A servo motor's stator is a 66 mm stack of these sheets. Twelve coils sit on it round an eight-pole rotor that turns at up to 3000 rpm.

What the sheet has to suit:
- rotor 77.6 mm across, with 0.6 to 0.8 mm of air round it;
- an aluminium frame bored 118 mm, shrunk on, which must still grip at 115 °C; it has a groove 3.6 mm wide and 0.75 mm deep at the bottom, to set the stack's angle;
- 240 turns of 0.4 mm wire round each tooth, filling no more than half of the coil's section;
- a winding needle that needs a 2 mm lane into each slot, between 0.5 mm of insulation on both sides;
- end insulators, each with a 1.6 mm peg on the tooth's centre line, 54.1 mm from the axis;
- the stack must hold together as a block before winding.

Yearly need: 2.64 million sheets.

At 3000 rpm an eight-pole rotor magnetises the iron at 200 Hz, for which 0.5 mm M400-50A is thin enough. Millions of equal sheets call for a progressive die.

The rim is 118.2 mm across, 0.2 mm over the frame's bore. The frame outgrows the steel by 0.00135 mm a kelvin, so 0.07 mm of grip is left at 115 °C. A key 3 mm wide and 0.5 mm high enters the frame's groove.

The bore of 79 mm leaves 0.7 mm of air. Teeth are 10 mm wide. The yoke is about 4.8 mm at its thinnest, close to half a tooth, since a tooth's flux divides there. Beside each tooth about 61 mm² is left for wire; 240 × 0.126 mm² fills 49% of it.

Slot mouths are 3 mm: the needle's lane and two layers of insulation. Peg holes are 1.8 mm. Six weld grooves in the rim lie behind teeth, where the iron is deepest.

The part in FreeCAD (millimetres):

```python
"""Stator lamination."""

import math
import FreeCAD as App
import Part
from FreeCAD import Vector

CORE_DRAFT = 2  # only the default angle of lean(); the sheet itself has no draft
TEETH = 12
SHEET = 0.5
STATOR_D, STATOR_BORE = 118, 79
SHRINK_FIT = 0.2  # the frame loses 0.00135 of it a kelvin: 0.07 is left at 115 C, which holds 700 N m
STATOR_KEY = (3, 0.5)
TOOTH_W, SHOE_BACK, SHOE_FLAT, YOKE, SLOT_MOUTH = 10, 41, 7.6, 52.5, 3
PEG_AT, PEG_HOLE = 54.1, 1.8
WELD_GROOVE_D, WELD_GROOVES = 3, 6
LINER_T = 0.5
LINER_BEND = 0.3


def polar(radius, angle):
    return radius * math.cos(math.radians(angle)), radius * math.sin(math.radians(angle))


def lean(length, angle=CORE_DRAFT):
    return length * math.tan(math.radians(angle))


def outline(corners):
    """A face through corners (x, y), or (x, y, radius) where rounded."""
    points = [Vector(corner[0], corner[1], 0) for corner in corners]
    bends = []
    for i, (x, y, *radius) in enumerate(corners):
        point = points[i]
        if not radius:
            bends.append((point,))
            continue
        r = radius[0]
        back = (points[i - 1] - point).normalize()
        ahead = (points[(i + 1) % len(points)] - point).normalize()
        half = back.getAngle(ahead) / 2
        setback = r / math.tan(half)
        inward = (back + ahead).normalize()
        bends.append((point + back * setback, point + inward * (r / math.sin(half) - r), point + ahead * setback))

    edges = []
    for i, bend in enumerate(bends):
        if len(bend) == 3:
            edges.append(Part.Arc(*bend).toShape())
        edges.append(Part.LineSegment(bend[-1], bends[(i + 1) % len(bends)][0]).toShape())
    return Part.Face(Part.Wire(edges))


def stator_key(width, height):
    """The key at the foot of the stator's rim, or its groove in the frame."""
    low = -STATOR_D / 2 - height
    high = low + width + 1
    return outline([(-width / 2, low, 0.4), (width / 2, low, 0.4), (width / 2, high, 0.4), (-width / 2, high, 0.4)])


def slot_corners():
    """Half a slot, beside the tooth that lies along x: from the slot's mouth round to its middle at the yoke."""
    half = 180 / TEETH
    flank = lambda x: lean(x, half) - SLOT_MOUTH / 2 / math.cos(math.radians(half))
    bore, tip, bend = STATOR_BORE / 2 - 3, STATOR_BORE / 2, LINER_BEND + LINER_T
    return [(bore, flank(bore)), (tip, flank(tip), 0.4), (SHOE_BACK, SHOE_FLAT, 0.4), (SHOE_BACK, TOOTH_W / 2, bend), (YOKE, TOOTH_W / 2, bend), (YOKE, lean(YOKE, half), bend)]


def across_slot(corners):
    """The corners, then their mirror images about the slot's middle; the last one lies on it."""
    mirrored = [(*polar(math.hypot(x, y), 360 / TEETH - math.degrees(math.atan2(y, x))), *rest) for x, y, *rest in corners[-2::-1]]
    return [*corners, *mirrored]


def stator_rim():
    rim = Part.makeCylinder((STATOR_D + SHRINK_FIT) / 2, SHEET)
    key = stator_key(*STATOR_KEY).extrude(Vector(0, 0, SHEET))
    return rim.fuse(key).removeSplitter()


def turned(shape, angle):
    return shape.rotated(Vector(0, 0, 0), Vector(0, 0, 1), angle)


def ring(shape, count):
    """Copies of the shape, evenly spaced about the z axis."""
    return [turned(shape, i * 360 / count) for i in range(count)]


# The bore's seam lies in a slot's mouth, so that no tooth tip is split
bore = turned(Part.makeCylinder(STATOR_BORE / 2, SHEET), 180 / TEETH)
slot = outline(across_slot(slot_corners())).extrude(Vector(0, 0, SHEET))
peg_hole = Part.makeCylinder(PEG_HOLE / 2, SHEET, Vector(PEG_AT, 0, 0))
weld_groove = Part.makeCylinder(WELD_GROOVE_D / 2, SHEET, Vector(STATOR_D / 2, 0, 0))

lamination = stator_rim().cut(bore)
lamination = lamination.cut(ring(slot, TEETH))
lamination = lamination.cut(ring(peg_hole, TEETH) + ring(weld_groove, WELD_GROOVES))

result = lamination.removeSplitter()
Part.show(result)
```
